- One of two legs of a steering fork, by which an operator guides a hanging glass lifter.
- Datum: the leg's pivot, an M8 screw between two cheeks 35.8 mm apart.
- A second M8 bolt, 65 mm ahead of the pivot, runs in arc slots in the cheeks and clamps the leg at any angle up to 25° either way.
- Behind the pivot, a flat plate stands at 28.5 mm.
- A 35 mm square cross bar meets the leg's inner side, centred 383.5 mm ahead.
- A 6 mm cable enters from below, between cheeks and bar, and goes on inside the bar.
- Load: 200 N up or down at the grips, 957 mm ahead of the pivot, shared by both legs.
- Indoors; 60 a year.

The leg must fit snugly between the cheeks, resist bending and hide a cable. Square tube of 35 × 2 mm does all three, with 0.8 mm of play that the clamp closes. It is S355, sawn to 417 mm, drilled in a jig and zinc plated after welding.

The cable enters by a 16 mm hole in the underside, 118 mm ahead of the pivot, with room for a grommet. This is the weakest section: 100 N × 0.84 m = 84 Nm gives about 45 MPa. If one leg took the whole push, the stress would double and still be low.

A 20 mm hole in the inner wall leads on into the cross bar. It lies wholly within the bar's bore, so the weld round the bar closes it in.

The tail ends 14 mm behind the pivot. At 25° its corner reaches back 20 mm, still 8 mm short of the plate. Both bolt holes are 8.2 mm, a close fit that keeps the handle from wagging.

The model, in build123d:

```python
"""Right leg, with its pivot at the origin: z runs ahead, y up and x outward, away from the cross bar."""

from build123d import *

X, Y, Z = Vector(1, 0, 0), Vector(0, 1, 0), Vector(0, 0, 1)
UP = (Align.CENTER, Align.CENTER, Align.MIN)
CUT = Mode.SUBTRACT
ARM = (35, 2, 3.5)
ARM_HALF = ARM[0] / 2
GUIDE_Y = 8
QUADRANT_SLOT_R = 65
LEG_TAIL, LEG_END, LEG_CABLE = 14, -395, -110
BAR_Y = LEG_END + ARM_HALF + 2
CABLE_HOLE = 16
CABLE_WAY = 20


def frame(origin, z=Z, x=None):
    """A place with its z along z and its x along x."""
    return Location(Plane(origin, x_dir=x, z_dir=z))


def rod(d, start, length, way=Z, mode=Mode.ADD):
    with Locations(frame(start, way)):
        Cylinder(d / 2, length, align=UP, mode=mode)


def bore(d, start, length, way=Z):
    rod(d, start, length, way, CUT)


def tube(section, z0, z1):
    side, wall, radius = section
    with BuildSketch(Plane.XY.offset(z0)) as ring:
        RectangleRounded(side, side, radius)
        RectangleRounded(side - 2 * wall, side - 2 * wall, radius - wall, mode=CUT)
    extrude(ring.sketch, z1 - z0)


def fork_leg():
    tube(ARM, -LEG_TAIL, GUIDE_Y - LEG_END)
    for z in (0, QUADRANT_SLOT_R):
        bore(8.2, (-ARM[0], 0, z), 2 * ARM[0], X)


with BuildPart() as part:
    fork_leg()
    bore(CABLE_HOLE, (0, 0, GUIDE_Y - LEG_CABLE), ARM[0], -Y)
    bore(CABLE_WAY, (0, 0, GUIDE_Y - BAR_Y), ARM[0], -X)

result = part.part
```
